A vacuum gripper needs a housing round its pump, valve and 56 x 62 mm board. Heights run down from the robot's flange. It meets a lid at 27 mm, on an eight-cornered outline through (50, ±42), (19, ±73), (4, ±73) and (-46, ±42), with its corners rounded at 9 mm. Inside, a metal block 63 mm across ends at 88.5 mm with M3 threads at (0, ±28.25), and its 50 mm neck goes on downward. The lid is held by two M3 posts, 60 mm long, that must stand at (24, ±36) and end at 18.5 mm. A 4 mm cable enters at the rear flank through a bush that needs an 8 mm hole, and the pump's exhaust must get out. The metal block carries the lifting load. Workers may touch the housing. Make 800 a year.

The housing only covers, so it is a PC-ABS moulding with 2.5 mm walls, open at the top and drawn straight out of its mould. The flanks lean in by 0.9 mm over 49 mm, about 1° of draft. Below 76 mm they taper more, to a floor whose edge is rounded at 4 mm. A fine step marks where this taper starts, and thins the wall there to 2.1 mm.

The floor lies from 88.5 to 91 mm, under the metal block, and two screws from below clamp it there. The neck passes through a 50.4 mm hole.

The posts are 60 mm long, so their bosses need to rise only 10 mm from the floor, to 78.5 mm. Each takes a pressed-in M3 insert in a 4 mm hole. Moulding bosses up to the lid would give deep, thin cores.

Two 3.4 mm holes in the floor let the exhaust out downward. The cable hole crosses the direction of draw; it is drilled in a jig afterwards, which saves a slide in the mould.

The model, in FreeCAD:

```python
"""Gripper tub."""

import math
import FreeCAD as App
import Part
from FreeCAD import Vector

METRIC = {2.5: (0.45, 2.9, 4.5, 2), 3: (0.5, 3.4, 5.5, 2.5), 4: (0.7, 4.5, 7, 3), 5: (0.8, 5.5, 8.5, 4), 6: (1, 6.6, 10, 5), 8: (1.25, 9, 13, 6), 10: (1.5, 11, 16, 8)}


def polar(radius, angle):
    return radius * math.cos(math.radians(angle)), radius * math.sin(math.radians(angle))


def circle_of(diameter, count, start=0):
    return [polar(diameter / 2, start + 360 * k / count) for k in range(count)]


BUSH_HOLE = 8
COLLAR_END = 16
GRIPPER_PLAN = ((50, 42), (19, 73), (4, 73), (-46, 42))  # corners of one half
GRIPPER_CORNER, GRIPPER_WALL = 9, 2.5
GRIPPER_FILLET = 1.5  # inside lid and tub, round their floors; one wall more outside
LID_END, TUB_BEND, TUB_END = 27, 76, 91
TUB_SLOPE = 11
TUB_SEAM = 0.6  # the fine step round the tub where it starts to narrow
NECK_D = 50
LID_SCREWS = ((24, 36), (24, -36))
LID_POST = 60
LID_BOSS_D = 8
INSERT_D = 4


def bores(spots, diameter, start, end, draft=0):
    """Round holes or bosses at these spots, from one height up to another; with draft they narrow toward the end."""
    length = end - start
    feet = [Vector(x, y, start) for x, y in spots]
    if draft:
        return [Part.makeCone(diameter / 2, diameter / 2 - length * math.tan(math.radians(draft)), length, foot) for foot in feet]
    return [Part.makeCylinder(diameter / 2, length, foot) for foot in feet]


CENTRE = [(0, 0)]


def turned_over(spots):
    return [(x, -y) for x, y in spots]


TUB_SPOTS = circle_of(56.5, 2, 90)
LID_FLOOR = COLLAR_END + GRIPPER_WALL
LID_BOSS_TOP = LID_FLOOR + LID_POST
LEAD_Z = 35
VENT_SPOTS = ((4, -50), (4, -43))  # the pump breathes out here


def gripper_outline(z, inset):
    corners = [Vector(x, y, z) for x, y in [*GRIPPER_PLAN, *turned_over(GRIPPER_PLAN)[::-1]]]
    count = len(corners)
    radius = GRIPPER_CORNER - inset / 2

    # unit normals of the sides, pointing inward
    normals = []
    for k in range(count):
        side = corners[(k + 1) % count] - corners[k]
        normals.append(Vector(-side.y, side.x, 0).normalize())

    arcs = []
    for k in range(count):
        before, after = normals[k - 1], normals[k]
        both = before + after
        centre = corners[k] + both * ((inset + 0.01 + radius) / (1 + before.dot(after)))
        middle = centre - both * (radius / both.Length)
        arcs.append((centre - before * radius, middle, centre - after * radius))

    edges = []
    for k in range(count):
        edges.append(Part.Arc(*arcs[k]).toShape())
        edges.append(Part.LineSegment(arcs[k][2], arcs[(k + 1) % count][0]).toShape())
    return Part.Wire(edges)


def gripper_body(levels, radius):
    """Lofted through the levels, and rounded at the last."""
    solid = Part.makeLoft([gripper_outline(*level) for level in levels], True, True)
    top = levels[-1][0]
    return solid.makeFillet(radius, [e for e in solid.Edges if e.CenterOfMass.z > top - 0.01])


def tub_skin():
    return gripper_body([(LID_END, 0), (TUB_BEND, 0.9), (TUB_BEND + TUB_SEAM / 2, 0.9 + TUB_SEAM), (TUB_END - 5, 4.5), (TUB_END, TUB_SLOPE)], GRIPPER_FILLET + GRIPPER_WALL)


def tub_room():
    floor = TUB_END - GRIPPER_WALL
    holes = bores(CENTRE, NECK_D + 0.4, floor - 1, TUB_END, draft=1) + bores(TUB_SPOTS + list(VENT_SPOTS), METRIC[3][1], floor - 1, TUB_END)
    bosses = bores(LID_SCREWS, LID_BOSS_D, LID_BOSS_TOP, TUB_END, draft=-1)
    holes += bores(LID_SCREWS, INSERT_D, LID_BOSS_TOP - 1, floor)
    room = gripper_body([(LID_END, GRIPPER_WALL), (TUB_BEND - 0.5, GRIPPER_WALL + 0.9), (TUB_END - 6.5, 6.6), (floor, TUB_SLOPE + 0.8)], GRIPPER_FILLET)
    return room.cut(bosses).fuse(holes)


def tub_face(corner, side, z):
    """The middle of the tub's face that follows this corner of its plan, and the way out of it."""
    (x0, y0), (x1, y1) = GRIPPER_PLAN[corner:corner + 2]
    out = Vector(y1 - y0, side * (x0 - x1), 0).normalize()
    return Vector((x0 + x1) / 2, side * (y0 + y1) / 2, z), out


lead_middle, lead_out = tub_face(2, 1, LEAD_Z)
lead_hole = Part.makeCylinder(BUSH_HOLE / 2, 6, lead_middle + lead_out * (1 - 0.1), lead_out * -1)

result = tub_skin().cut(tub_room()).cut(lead_hole)
Part.show(result)
```
